Background: a mecanum wheel rolls on nine small rollers set at 45°. Each has a hard acetal core, and this part is the soft surface round it. A robot has 36, so 36,000 a year are needed.

Measured from the roller's middle, along its axis:
- The roller's axis passes the wheel's axis at 32.5 mm, and the wheel must roll as a circle of 80 mm diameter.
- The core is 38 mm long and 7.6 mm thick at the middle, and tapers evenly to 7.2 mm at both ends. It has ring grooves of 5.8 mm diameter from 6 to 10 mm and from 12 to 16.5 mm, on both sides of the middle.
- The core's end faces rub on the hub at 19.3 mm and must stay bare.
- Rollers follow each other every 40° of the wheel, and contact must pass from one to the next without a gap.

A wheel carries 12 N. When it is blocked, up to 23 N pushes along the roller. It must grip smooth indoor floors and not creep on its core.

Grip and quiet running on hard floors call for an elastic material, and 36,000 a year for a short cycle. TPU is injected straight over the core, with no curing or gluing.

It doesn't bond to acetal, so the hold is by shape. The tread fills the four grooves as inner rings about 0.8 mm deep. Together they offer some 65 mm² each way, and 23 N on that is 0.35 MPa.

The outside is a barrel, 15 mm thick at the middle and 10 mm at the ends. At its end, 18.7 mm along, a roller at 45° lies 13.2 mm to the side: √(32.5² + 13.2²) + 5 = 40.1 mm, so the end touches the same 80 mm circle as the middle. A plain cylinder would stand proud there and thump.

The length of 37.4 mm covers 44° of the wheel against the 40° pitch, and leaves 0.3 mm of core bare at each end. The wall is 3.7 mm at the middle and 1.4 mm at the ends.

The model, in CadQuery:

```python
"""Roller tread."""

import math
import cadquery as cq

ROLLER_D = 15
ROLLER_END_D = 10
TREAD_L = 37.4
CORE_L = 38  # its ends stand proud of the tread as thrust faces
CORE_D = 7.6
CORE_GROOVES = [(6, 10), (12, 16.5)]  # from and to, each side of the middle: the tread fills them and is keyed along the axis
CORE_GROOVE_D = 5.8
CORE_FLANK = 0.1  # the flanks' draft
CORE_FILLET = 0.4


def core_body():
    lean = CORE_L / 2 * math.tan(math.radians(0.6))
    root, mouth = CORE_GROOVE_D / 2, CORE_D / 2 + CORE_FILLET
    core = (
        cq.Workplane("XZ")
        .polyline([
            (CORE_D / 2 - lean, -CORE_L / 2),
            (CORE_D / 2, 0),
            (CORE_D / 2 - lean, CORE_L / 2),
            (0, CORE_L / 2),
            (0, -CORE_L / 2),
        ])
        .close()
        .revolve(360, (0, 0, 0), (0, 1, 0))
    )
    for start, end in CORE_GROOVES:
        points = [(mouth, start), (mouth, end), (root, end - CORE_FLANK), (root, start + CORE_FLANK)]
        profile = cq.Sketch().polygon([*points, points[0]]).vertices().fillet(CORE_FILLET)
        groove = cq.Workplane("XZ").placeSketch(profile).revolve(360, (0, 0, 0), (0, 1, 0))
        core = core.cut(groove).cut(groove.mirror("XY"))
    return core


low, high = (ROLLER_END_D / 2, -TREAD_L / 2), (ROLLER_END_D / 2, TREAD_L / 2)
tread = (
    cq.Workplane("XZ")
    .moveTo(*low)
    .threePointArc((ROLLER_D / 2, 0), high)
    .lineTo(0, high[1])
    .lineTo(0, low[1])
    .close()
    .revolve(360, (0, 0, 0), (0, 1, 0))
    .cut(core_body())
)

result = tread
```
